The gear movement of a dial vacuum gauge needs a rear plate that carries two dry bearings and seats on a flat block with M2 threads at (±5, 11) mm and locating holes, 2.5 mm wide and 1 mm deep, at (-4.5, 5.5) and (4.5, -5.5), measured from the pinion's axis with x right and y up on the dial. The pinion at (0, 0) and the sector's arbor at (-11.03, 11.03) have 1.16 mm journals, 0.8 mm long, and two pillars with 1.8 mm tenons stand at (7.50, -1.73) and (-0.98, 7.99). Any shift of the plate acts on a 4.3 mm lever and is geared up twelvefold to the pointer, pressing the pointer on pushes the pinion's 1.8 mm shoulder against the plate with an estimated 120 N, and we need 100,000 plates a year.

Two bearings must stay in place on a seat where small shifts show on the dial. The plate is stamped from 1 mm brass C260, and its bearing holes are then reamed to 1.2 mm, for 0.04 mm of running play. At 1 mm thick it keeps the 0.8 mm journals at least 0.2 mm off the block.

The 2.2 mm screw holes alone would let the plate move 0.1 mm each way, and 0.1 / 4.3 rad x 12 is 16 degrees at the pointer. Two half-sheared pegs, 2.45 mm across and 0.5 mm high, cut that to 0.025 mm. They are pushed out of the plate itself, so there are no loose pins.

The tenon holes are countersunk to 2.8 mm on the back, so the pillars' ends finish flush and the plate lies flat. The pinion's shoulder bears on a ring from 1.2 to 1.8 mm across, 1.41 mm², so 120 N gives 85 MPa. The block behind it keeps the plate from bending.

The part in build123d (millimetres):

```python
"""Back plate."""

from math import cos, radians, sin
from build123d import *

MOVEMENT_SCREWS = [(-5, 11), (5, 11)]
PEGS = [(-4.5, 5.5), (4.5, -5.5)]
PEG_D = 2.45
PEG_H = 0.5
MODULE, PINION_TEETH, SECTOR_TEETH = 0.3, 8, 96
RATIO, CENTRES = SECTOR_TEETH / PINION_TEETH, MODULE * (PINION_TEETH + SECTOR_TEETH) / 2
PLATE_T = 1
PLATE_CORNER = 2
BACK_PLATE = [(-13.5, 14), (-13.5, 7), (2, -9), (12.5, -9), (8, 14)]
BANK_L, BANK_ANGLE = 10.2, 3.5  # the second pillar stops the sector's arm this far behind its rest, so it stays in mesh without the link
PILLAR_D = 3
TENON_HOLE = 1.9
TENON_HEAD = 2.8
PIVOT_ANGLE = 135
PIVOT_HOLE = 1.2
SECTOR_ARM = 2
TANG_R = 0.15
HAIR_T = 0.05
HAIR_END_R = 7
HAIR_TAIL = 3.5
HAIR_ANGLE = 155
PIN_HOLE = 1.1
SWEEP = 270
SCALE_START = -45
REST = -37
TRAVEL = SCALE_START + SWEEP - REST  # from the stop pin to full vacuum
SCREWS = {3: (5.6, 2.4, 3.4), 2: (4, 1.6, 2.2), 1.6: (3.2, 1.3, 1.8)}
UP = (Align.CENTER, Align.CENTER, Align.MIN)


def polar(r, angle):
    return Vector(r * cos(radians(angle)), r * sin(radians(angle)))


PIVOT = polar(CENTRES, PIVOT_ANGLE)
SECTOR_TURN = PIVOT_ANGLE - 180 + TRAVEL / RATIO / 2
PILLARS = [Vector((HAIR_T - PIN_HOLE) / 2 - HAIR_END_R, TANG_R - HAIR_TAIL / 2).rotate(Axis.Z, HAIR_ANGLE),
           PIVOT + Vector(BANK_L, (SECTOR_ARM + PILLAR_D) / 2).rotate(Axis.Z, SECTOR_TURN + BANK_ANGLE)]


def plate(corners, screws, screw_hole, outer_face):
    with BuildPart() as piece:
        with BuildSketch() as outline:
            Polygon(*corners, align=None)
            fillet(outline.vertices(), PLATE_CORNER)
        extrude(amount=PLATE_T)
        with Locations((0, 0), PIVOT):
            Hole(PIVOT_HOLE / 2)
        with Locations(screws):
            Hole(screw_hole / 2)
        with Locations([Pos(place) * outer_face for place in PILLARS]):
            CounterSinkHole(TENON_HOLE / 2, TENON_HEAD / 2, counter_sink_angle=90)
    return piece.part


with BuildPart() as back:
    add(plate(BACK_PLATE, MOVEMENT_SCREWS, SCREWS[2][2], Rot(X=180)))
    for z, mode in ((0, Mode.ADD), (PLATE_T, Mode.SUBTRACT)):
        with Locations(PEGS), Locations((0, 0, z - PEG_H)):
            Cylinder(PEG_D / 2, PEG_H, align=UP, mode=mode)

result = back.part
```
